This gear sits between the second gear and the output gear in a small greased toy gearbox, turning at up to 240 rpm in both directions. Take the y axis along its fixed 2 mm steel pin.

The second gear's pinion has 10 teeth, module 0.5, profile shift +0.3, and lies 11.5 mm away from y 2.3 to 5.5. Its wheel, 18.7 mm across the tips, follows from 5.5 to 8.1. The output gear has 40 teeth, module 0.5, shift -0.3, and lies 13 mm away from y -1.4 to 1.4. When its clutch slips it moves up to 0.75 mm toward +y, and it carries 0.11 N m at most. A 6.7 mm spring sits on the output axis from y 1.4 up. The case has 4.4 mm bosses with faces at y -1.7 and 8.5. We make 100,000 gearboxes a year.

Both centre distances fix the teeth: 11.5 mm with 10 teeth calls for 36, and 13 mm with 40 calls for 12. They are standard distances, so the shifts must cancel: -0.3 on the wheel, +0.3 on the pinion, which also thickens the pinion's roots.

I mould it in acetal, which runs on a steel pin in a 2.1 mm bore. The output's 0.11 N m puts 11 N on a tooth, about 26 MPa over 2.8 mm of face.

The pinion runs from y -1.6 to 2.5, so the output gear stays in mesh when it slides and still clears the wheel by 0.35 mm. The wheel is 2.6 mm wide, inside the width of its mate, and passes the spring by 0.3 mm. From there a 4 mm boss reaches y 8.4 as the end stop. It can't be thicker, because the second gear's wheel passes 2.15 mm from this axis. The gate goes on the end of a pinion tooth, outside the case boss.

The model, in CadQuery:

```python
"""Third gear, drawn along Z: z here is the brief's y, from the same zero."""

import math
import cadquery as cq

SLIGHT = 0.6
PIN_D = 2
MODULE = 0.5
SHIFT = 0.3
BACKLASH = 0.1
GEAR_PLAY = 0.1
THIRD_TEETH = (36, 12)
THIRD_Y = (-1.6, 2.5, 5.1, 8.4)


def step_along(point, angle, distance):
    return point[0] + distance * math.cos(math.radians(angle)), point[1] + distance * math.sin(math.radians(angle))


def peg(at, z0, z1, d, draft=SLIGHT):
    """A round post of diameter d at z0 that narrows toward z1."""
    height = z1 - z0
    top_radius = d / 2 - height * math.tan(math.radians(draft))
    return cq.Workplane(obj=cq.Solid.makeCone(d / 2, top_radius, height, cq.Vector(at[0], at[1], z0)))


def spur(teeth, z0, z1):
    """Involute teeth with one tooth on +X. Pinions are shifted outward and wheels inward."""
    shift, pitch, pressure = SHIFT if teeth < 20 else -SHIFT, MODULE * teeth / 2, math.radians(20)
    base, root, tip = pitch * math.cos(pressure), pitch + MODULE * (shift - 1.25), pitch + MODULE * (shift + 1)

    def involute(r):
        angle = math.acos(min(base / r, 1))
        return math.tan(angle) - angle

    def half(r):
        thickness = MODULE * (math.pi / 2 + 2 * shift * math.tan(pressure)) - BACKLASH / 2
        return math.degrees(thickness / (2 * pitch) + involute(pitch) - involute(r))

    profile = cq.Workplane("XY", origin=(0, 0, z0))
    for k in range(teeth):
        rising, falling = (
            [step_along((0, 0), 360 * k / teeth + way * half(r), r) for r in (root, (root + tip) / 2, tip)]
            for way in (-1, 1)
        )
        profile = profile.lineTo(*rising[0]) if k else profile.moveTo(*rising[0])
        profile = (
            profile.threePointArc(rising[1], rising[2])
            .lineTo(*falling[2])
            .threePointArc(falling[1], falling[0])
        )
    return profile.close().extrude(z1 - z0)


def cluster(teeth, low, middle, high, end):
    return (
        spur(teeth[1], low, middle)
        .union(spur(teeth[0], middle, high))
        .union(peg((0, 0), high, end, 4))
        .faces(">Z")
        .workplane(origin=(0, 0, 0))
        .hole(PIN_D + GEAR_PLAY)
    )


result = cluster(THIRD_TEETH, *THIRD_Y)
```
